Thin flat and toothed belts are led round corners by idlers on the face of a plate. One design should serve all places.

Measured from the plate:
- bearing 4 x 13 x 5 mm, from 3 to 8 mm, fitted from the free side and held by its inner ring;
- belt 6 mm wide and 1.2 mm thick, from 2.25 to 8.25 mm. It must not wander off, and runs with either side on the idler.

Measured from the axis:
- the belt's outer face must run at 10.2 mm;
- in some places a fixed steel rail lies at 10.5 mm.

Belt pull up to 70 N in each run, turned through 180 degrees; belt speed up to 0.3 m/s. Light parts help, as some idlers are lifted with their carrier. We need 1,200 a year.

The belt's height gives the running diameter: 2 × (10.2 − 1.2) = 18 mm. Rims on both sides keep the belt on. The rail allows a radius of just under 10.5 mm, so the rims are 20 mm across and pass it by 0.5. They stand 6.5 mm apart, which gives the belt 0.25 mm on each side.

The bearing is pressed into a seat 0.012 mm under its 13 mm, against a shoulder with a 10 mm bore. That leaves 2.5 mm of wall under the belt. The belt's middle lies only 0.25 mm from the bearing's, so the 140 N from both runs hardly tilts it.

The idler starts 1 mm off the plate and ends at 9.5 mm. It is turned from 6061 bar, with groove and seat cut in one clamping so that they run true to each other. Aluminium is light and hard enough for these slow belts.

The model, in build123d:

```python
"""Idler."""

from build123d import *

BEARINGS = {"624": (4, 6.9, 13, 5), "6000": (10, 15.1, 26, 8), "6001": (12, 17.1, 28, 8), "6203": (17, 24.4, 40, 12), "7203": (17, 24.4, 40, 12)}  # bore, inner ring, outside, width
PRESS = 0.012
IDLER_D, IDLER_RIM, IDLER_WIDTH, IDLER_OFF, SPACER = 18, 20, 8.5, 1, 3


def outline(corners, r=0, mode=Mode.ADD):
    """A polygon in the open sketch. A corner's third number is its own radius."""
    face = Face(Wire.make_polygon([corner[:2] for corner in corners]))
    for u, v, *own in corners:
        if radius := own[0] if own else r:
            face = face.fillet_2d(radius, [face.vertices().sort_by_distance((u, v, 0))[0]])
    add(face, mode=mode)


def turn(profile, mode=Mode.ADD):
    """Revolves (diameter, z) corners about z."""
    with BuildSketch(Plane.XZ) as half:
        outline([(d / 2, *rest) for d, *rest in profile])
    revolve(half.sketch, Axis.Z, mode=mode)


def flanged(d, rim):
    """Outside of a belt pulley, from the plate outward."""
    z0, z1 = IDLER_OFF, IDLER_OFF + IDLER_WIDTH
    return [(rim, z0), (rim, z0 + 1), (d, z0 + 1), (d, z1 - 1), (rim, z1 - 1), (rim, z1)]


seat, end = BEARINGS["624"][2] - PRESS, IDLER_OFF + IDLER_WIDTH
with BuildPart() as part:
    turn([(10, IDLER_OFF), *flanged(IDLER_D, IDLER_RIM), (seat + 0.6, end), (seat, end - 0.3), (seat, SPACER), (10, SPACER)])

result = part.part
```
